On the outside of a running robot's thigh, a round recess gives access to the screws of the hip joint. It needs a closure that a fitter can take off.

- The recess is 122 mm across, in a ring whose flat outer face is 126 mm across.
- Four bosses stand in the recess at 45 degrees to the vertical, level with that face. Their inner sides lie on a 107 mm circle, and each has an M3 thread on a 116 mm circle.
- The joint's screw heads end about 25 mm below the face.
- Nothing may catch on clothing or on a swinging hand, and the part should add little outside the thigh.
- It keeps road dirt out from the side and takes knocks, but no working load. The joint behind has its own seal.
- It swings with the leg, so mass counts.
- 100 a year.

With no load but knocks, this is a thin disc, and everything on it except the screw holes is round. I turn it from 6061-T6 and anodise it black.

The outside is 126 mm, as wide as the ring's flat face, and covers the recess by 2 mm all round. The rim is 3 mm thick because the countersunk M3 heads need about 2 mm of depth to lie below the surface. Inside 102 mm nothing needs that thickness, so the disc is hollowed to 1.5 mm. That saves 8,170 mm² × 1.5 mm × 2.7 g/cm³ = 33 g on a swinging leg.

A ring 106.8 mm across stands 2 mm proud on the inside. It drops between the four bosses and centres the cap while the screws are started. A 0.8 mm chamfer takes the sharpness off the outer edge.

CAD program (CadQuery, mm):

```python
"""Hip cap."""

import cadquery as cq

LEAD_IN = 0.5
CLEARANCE = {2: 2.4, 2.5: 2.9, 3: 3.4, 4: 4.5, 5: 5.5, 6: 6.6, 8: 9}
SINK_UNDER = 0.15  # a countersunk head lies so far under its face

HIP_CAP_T = 3
HIP_CAP = [(0, HIP_CAP_T), (126, HIP_CAP_T), (126, 0), (106.8, 0), (106.8, -2), (102, -2), (102, 1.5), (0, 1.5)]  # (diameter, z)

d = 3
head = 2.24 * d

cap = (
    cq.Workplane("XZ")
    .polyline([(diameter / 2, z) for diameter, z in HIP_CAP])
    .close()
    .revolve(360, (0, 0), (0, 1))
)
cap = cap.faces(">Z").edges().chamfer(0.8)
cap = cap.faces("<Z").edges(cq.selectors.RadiusNthSelector(-1)).chamfer(LEAD_IN)

# countersunk screw holes
cap = (
    cap.faces(">Z")
    .workplane(origin=(0, 0, HIP_CAP_T))
    .polarArray(116 / 2, 45, 360, 4)
    .cskHole(CLEARANCE[d], head + 2 * SINK_UNDER, 90)
)

result = cap
```
